- Carries drive between two gears in a brush roller's gearbox, 150,000 a year.
- Datum: the plane of its inner tooth face, outward positive.
- Driver: acetal pinion, module 0.6, 13 teeth, profile shift +0.3, at 15.9 mm centres. A 24.7 mm wheel on the same shaft begins at +4.6.
- Driven gear: acetal, 30 teeth, shift +0.3, at 21.0 mm centres, with teeth from 0 to +4.2.
- It turns on a fixed 2 mm steel pin, between faces at -0.2 and +7.3.
- Tooth force: 9 N rated, 17 N when the roller jams. Speed 900 rpm, in both directions.
- Greased once for life; some fine dust gets in.

The centre distances and module leave one answer for the teeth: 40, because 0.6 x (40 + 13) / 2 = 15.9 and 0.6 x (40 + 30) / 2 = 21.0. A shift of -0.3 balances both neighbours. Since they are acetal, this gear is moulded in PA6; unlike plastics wear each other less, and nylon is quiet.

The teeth are 4.2 mm wide, which leaves 0.4 mm to the large wheel that passes over them. At 17 N the root stress is about 17 / (4.2 x 0.6 x 0.33) = 20 MPa, where 0.33 is the tooth form factor.

A 5 mm hub runs on to 7.1 mm and keeps the gear upright on its pin, with 0.2 mm of play at each end. It is slim enough to clear the large wheel by 1 mm. Between hub and teeth the web is 2 mm thick, so the gear cools evenly and stays round.

The model, in build123d:

```python
"""Idler."""

import math
from build123d import *

DRAFT = 0.5
WALL = 2
SIDES = (1, -1)  # left, right
STAGES = [(0.5, 12, 48), (0.6, 13, 50), (0.7, 12, 44)]  # module, pinion, wheel
SHIFT, BACKLASH = 0.3, 0.06
FIRST_W = 2.5
FIRST_L = 7.1
IDLER_TEETH = 40


def polar(radius, degrees, about=(0, 0)):
    return (about[0] + radius * math.cos(math.radians(degrees)), about[1] + radius * math.sin(math.radians(degrees)))


PLANES = {"Z": (Plane.XY, 1), "X": (Plane.YZ, 1), "Y": (Plane.XZ, -1)}  # sketches are in x-y, y-z and x-z


def discs(diameter, places):
    with BuildSketch() as sketch, Locations(*(p[:2] for p in places)):
        Circle(diameter / 2)
    return sketch.faces()


def disc(diameter, at=(0, 0)):
    return discs(diameter, [at])[0]


def gear(module, teeth, shift):
    """Involute teeth, 20 degrees, one of them on +x."""
    pressure = math.radians(20)
    pitch = module * teeth / 2
    base, tip, root = pitch * math.cos(pressure), pitch + module * (1 + shift), pitch - module * (1.25 - shift)
    involute = lambda angle: math.tan(angle) - angle
    half = lambda r: math.degrees((math.pi / 2 + 2 * shift * math.tan(pressure) - BACKLASH / module) / teeth + involute(pressure) - involute(math.acos(base / max(r, base))))
    low, edges = max(base, root), []
    for k in range(teeth):
        at = lambda r, side, k=k: polar(r, 360 * k / teeth + side * half(r))
        for side in SIDES:
            edges.append(Edge.make_three_point_arc(at(low, side), at((low + tip) / 2, side), at(tip, side)))
            if low > root:
                edges.append(Edge.make_line(at(root, side), at(low, side)))
        edges += [Edge.make_line(at(tip, -1), at(tip, 1)), Edge.make_line(at(root, 1), at(root, -1, k + 1))]
    return Face(Wire.combine(edges)[0])


def prism(sketch, start, end, taper=DRAFT, on="Z", blend=0):
    """A sketch drawn along an axis from start to end, narrowing by its draft; blend rounds the far edge."""
    plane, sign = PLANES[on]
    base, way, solids = plane.offset(sign * start), plane.z_dir * sign * (end - start), []
    for face in [f for item in (sketch if isinstance(sketch, list) else [sketch]) for f in item.faces()]:
        solid = Solid.extrude(base * face, way)
        if taper:
            solid = solid.draft([f for f in solid.faces() if abs(f.normal_at().dot(plane.z_dir)) < 0.5], Plane(base.origin, z_dir=way), taper)
        if blend:
            solid = solid.fillet(blend, solid.faces().sort_by(Axis((0, 0, 0), way))[-1].edges())
        solids.append(solid)
    return solids[0] if len(solids) == 1 else solids


def pad(*args, **words):
    add(prism(*args, **words))


def pocket(*args, **words):
    add(prism(*args, **words), mode=Mode.SUBTRACT)


with BuildPart() as part:
    pad(gear(STAGES[1][0], IDLER_TEETH, -SHIFT), 0, FIRST_L - FIRST_W - 0.4, 0)
    pocket(disc(18.5) - disc(5.6), FIRST_L - FIRST_W, WALL, 2)
    pad(disc(5), 0, FIRST_L)
    pocket(disc(2.2), 0, FIRST_L)

result = part.part
```
